Glass plates and a buffer chamber form an upright electrophoresis column, squeezed together along each edge. This is the right-hand clamp body, slid on from the side by hand. In mm: X outward from the column's edge, Y rearward from its front glass, Z up from the lug that the clamp stands on.

- Column: Y 0–27.4 when clamped, varying with glass and sheet. Until it is squeezed, the sponge seal behind the glass holds it 1.5 mm thicker. Press the glass only over its spacer, X -25 to 0.
- Loose pressure bar behind the column: Y 27.4–37.4, X -16.5 to 2.5, 390 long.
- Four M8 screws from the rear, at X -7, Z 26, 134, 242 and 350, push the bar with 250 N each. Their tips sit in bores 8.5 deep in the bar, and must stay there when the clamp is off.
- A trough overhangs at Z 391. Stay within X 40.
- Baths at 3 kV alongside: no bare metal. TBE splashes, 4 to 55 °C.
- 200 a year.

A channel closes the force loop: the screws push in its rear leg, and its front leg holds the glass. Aluminium would be slimmer but puts bare metal beside a 3 kV bath, so I mill it from acrylic and tap the threads in it.

The front leg is 12 mm thick and takes 1,000 N at 11.5 mm from its root: 11,500 / (390 x 12² / 6) = 1.2 MPa. It covers 15 mm of the glass, inside the spacer's 25 mm. The rear leg is 16 mm, for two diameters of thread. The length of 390 mm ends 1 mm under the trough.

The mouth is 42 mm wide. Column and bar fill 37.4 mm when clamped, and 38.9 mm while the seal is unsqueezed. The other 3.1 mm takes up tolerance and lets the clamp slide on.

Rounded roots on both sides leave a land that meets the column's edge. The bar's edge runs in the rear root, whose shoulder stops it 2 mm forward of its working place. The tips therefore stay in their bores until the screws are backed off 6.5 mm.

The model, in build123d:

```python
"""Right clamp. Lies on its web along x, the front leg at y = 0, the mouth upward.

From the brief's X, Y and Z: x = Z - 195, y = Y + 12, z = 25 - X.
"""

from build123d import *

GEL_T = 0.4
COLUMN_W = 220
GLASS_T = 5
RIM_T = 5
BACK_T = 12
GLASS_Y = 70
GEL_Y = GLASS_Y + GLASS_T
SHORT_Y = GEL_Y + GEL_T
RIM_Y = SHORT_Y + GLASS_T
BACK_Y = RIM_Y + RIM_T
REAR_Y = BACK_Y + BACK_T
THREAD = 8
SIDE_SCREW_X, SIDE_SCREW_Z, SIDE_SCREW_PITCH = 103, 132, 108
SIDE_ANGLES = [0, 180, 150, 180]  # from the bottom up
CLAMP_W, CLAMP_D, CLAMP_L, CLAMP_Z, CLAMP_X = 40, 70, 390, 106, 135
FRONT_LEG, REAR_LEG, CLAMP_EDGE = 12, 16, 1
ROOT_W, ROOT_DEPTH, ROOT_R = 9, 4.5, 2  # rounded roots beside the land that meets the column
BAR_PLAY = 2  # the bar's edge runs in the rear root, whose shoulder keeps it on the screws' tips
CLAMP_Y = GLASS_Y - FRONT_LEG
CLAMP_WEB = CLAMP_X - COLUMN_W / 2
CLAMP_MID = CLAMP_Z + CLAMP_L / 2
SCREW_LEVELS = [SIDE_SCREW_Z - CLAMP_MID + i * SIDE_SCREW_PITCH for i in range(len(SIDE_ANGLES))]
CORNER = (Align.MIN, Align.MIN)
JAW = CLAMP_D - FRONT_LEG - REAR_LEG
ROOTS = [(FRONT_LEG, FRONT_LEG + ROOT_W), (REAR_Y - BAR_PLAY - CLAMP_Y, FRONT_LEG + JAW)]

with BuildPart() as clamp:
    with BuildSketch(Plane.YZ) as section:
        Rectangle(CLAMP_D, CLAMP_W, align=CORNER)
        with Locations((FRONT_LEG, CLAMP_WEB)):
            Rectangle(JAW, CLAMP_W, align=CORNER, mode=Mode.SUBTRACT)
        for near, far in ROOTS:
            with Locations((near, CLAMP_WEB - ROOT_DEPTH)):
                RectangleRounded(far - near, ROOT_W, ROOT_R, align=CORNER, mode=Mode.SUBTRACT)
        chamfer(section.vertices().group_by(Axis.Y)[-1], CLAMP_EDGE)
    extrude(amount=CLAMP_L / 2, both=True)
    with Locations(*[Location((x, CLAMP_D, CLAMP_X - SIDE_SCREW_X), (-90, 0, 0)) for x in SCREW_LEVELS]):
        Hole(THREAD / 2, REAR_LEG)

result = clamp.part
```
